In the SF6 gas tank of a 12 kV load-break switch, an insulator spans 480 mm between two steel cheeks 4 mm thick, with openings 24.3 wide and 18.3 mm high, and holds three fixed contacts and the arc-splitting plates before them; we need 120 a year. From its centre, the contacts sit 15 mm up, on M10 bolts in 18 mm steel sleeves at -120, 20 and 160 mm along it; the blades, 18 mm thick as a pair, swing in planes at -150, -10 and 130 mm about an axis 124 mm in front and 106 mm below, with screw heads 68 mm from that axis. Each plane has four upright plates, 2 x 48 mm, at 67, 74, 81 and 88 mm in front, with their feet 16, 13.5, 11 and 8.5 mm below centre, and a 63 kA peak pushes the contacts along the beam with about 5 N per mm of conductor.

This piece must insulate, locate and hold plates beside an arc, so I cast it whole in epoxy, under vacuum to keep bubbles out. The filler must be alumina: what an arc makes of SF6 eats silica, and leaves a surface that conducts. Bolt holes and plate grooves all run upward, so the mould opens one way. The resin would grip straight upright faces, so all of them lean by half a degree: grooves and holes widen from the foot up, and the rest narrows up and down from a parting at mid-height, where the sizes below hold. The deepest groove, 48 mm, widens from 2.2 mm at its foot to 3 mm at the top, and glue fills the difference.

The body is 36 x 30 mm. Tenons of 24 x 18 mm key it in both cheeks and stop it turning. Between the phases, ribs 6 mm thick stand 6 mm proud and lengthen the path over the surface.

For each phase two arms reach forward and end in cheeks 10 mm thick. They stand 40 mm apart, which leaves 11 mm on each side of the blades. They begin 89 mm from the blades' axis, beyond the screw heads.

Grooves 2.2 mm wide at the foot and about 4 mm deep take the plates from above. They are closed at the bottom, so each plate finds its height before the glue sets. The bolt holes are 18.5 mm at the foot and 19 mm at the top, so the steel sleeves take the clamping force.

CAD program (CadQuery, mm):

```python
"""Contact beam."""

import cadquery as cq

PHASE_PITCH = 140
BLADE_Y = [360 + k * PHASE_PITCH for k in range(3)]
POLE_OFFSET = 30
POLE_Y = [y + POLE_OFFSET for y in BLADE_Y]
CHEEK_Y = (270, 750)
CHEEK_T = 4
BEAM_Y = sum(CHEEK_Y) / 2
BEAM = (36, 30)
TENON = (24, 18)
ROTOR_U = 116
POLE_U, FOOT_RISE = 240, 121
SPLITTER = (48, -34, 14)
SPLITTER_T = 2
SPLITTERS = [(57 - 7 * k, 124 + 2.5 * k) for k in range(4)]  # for each plate, the top of the slot in it that lets the blades through, from the blades' axis; the plate's foot is 34 lower
CHUTE_Y, CHUTE_U, CHUTE_Z = (20, 30), (29, 64), (84, 138)  # the cheeks of an arc chute: from the blades; from the rotor
CONTACT_BEAM = (POLE_U - ROTOR_U, FOOT_RISE - BEAM[1] / 2)
SLEEVE_HOLE = 18.5
DRAFT = 0.0087  # the slope of upright faces: half a degree


def tapered(x, y, height):
    """A block on z = 0 that narrows upward by the draft."""
    lean = DRAFT * height
    wedge = cq.Solid.makeWedge(x, height, y, lean, lean, x - lean, y - lean)
    return (
        cq.Workplane("XY")
        .newObject([wedge])
        .rotate((0, 0, 0), (1, 0, 0), 90)
        .translate((-x / 2, y / 2, 0))
    )


def both_halves(upper):
    """Adds the mirror image below the mould's parting, z = 0."""
    return upper.union(upper.mirror("XY"))


def tenons():
    """A tenon for each cheek, with a rounded end as its lead-in."""
    end = CHEEK_Y[1] - BEAM_Y + CHEEK_T
    return both_halves(tapered(TENON[0], 2 * (end + 2), TENON[1] / 2).edges("not <Z").fillet(2))


def beam_blank():
    """An insulating beam with a tenon for each cheek and a rib between the phases."""
    beam = both_halves(tapered(BEAM[0], CHEEK_Y[1] - CHEEK_Y[0], BEAM[1] / 2).edges("|Y and >Z").fillet(3))
    beam = beam.union(tenons())
    rib = both_halves(tapered(BEAM[0] + 12, 6, BEAM[1] / 2 + 6).edges("|Y and >Z").fillet(8))
    for y in POLE_Y[:2]:
        beam = beam.union(rib.translate((0, y + PHASE_PITCH / 2 - BEAM_Y, 0)))
    return beam


def make_contact_beam():
    """Carries the fixed contacts of the load-break switch and, before each, two grooved cheeks for the splitter plates of its arc chute."""
    left, right = (u - CONTACT_BEAM[0] for u in CHUTE_U)
    foot, top = (z - CONTACT_BEAM[1] for z in CHUTE_Z)
    (wide, under, _), arm = SPLITTER, BEAM[1] / 2 - 3
    thick = CHUTE_Y[1] - CHUTE_Y[0]
    cheek = (
        cq.Workplane("XZ", origin=(0, thick, 0))
        .polyline([
            (0, -arm), (0, arm), (right, arm), (right - DRAFT * (top - arm), top),
            (left + DRAFT * top, top), (left, 0), (left - DRAFT * foot, foot), (right, foot),
        ])
        .close()
        .extrude(2 * thick)
        .edges("|Y and >Z")
        .fillet(3)
        .edges(cq.selectors.NearestToPointSelector((left, 0, foot)))
        .fillet(3)
        .edges(cq.selectors.NearestToPointSelector((right, 0, arm)))
        .fillet(2)
        .edges(cq.selectors.NearestToPointSelector((right, 0, foot)))
        .fillet(10)
        .intersect(both_halves(tapered(10 - 2 * left, thick, top + 1)))  # cuts it to its thickness, with draft
    )

    part = beam_blank()
    blades = [y - BEAM_Y for y in BLADE_Y]
    for y in blades:
        for start in (-CHUTE_Y[1], CHUTE_Y[0]):
            part = part.union(cheek.translate((0, y + start + thick / 2, 0)))
    for u, z in SPLITTERS:
        depth = top - (z - CONTACT_BEAM[1] + under)
        spread = 2 * DRAFT * depth  # how much wider a groove is at the top than at its foot
        slot = tapered(SPLITTER_T + 0.2 + spread, wide + 0.2 + spread, depth).mirror("XY")
        for y in blades:
            part = part.cut(slot.translate((u - CONTACT_BEAM[0], y, top)))
    radius = SLEEVE_HOLE / 2
    for y in POLE_Y:
        foot_centre = cq.Vector(0, y - BEAM_Y, -BEAM[1] / 2)
        part = part.cut(cq.Solid.makeCone(radius, radius + DRAFT * BEAM[1], BEAM[1], foot_centre))
    return part


result = make_contact_beam()
```
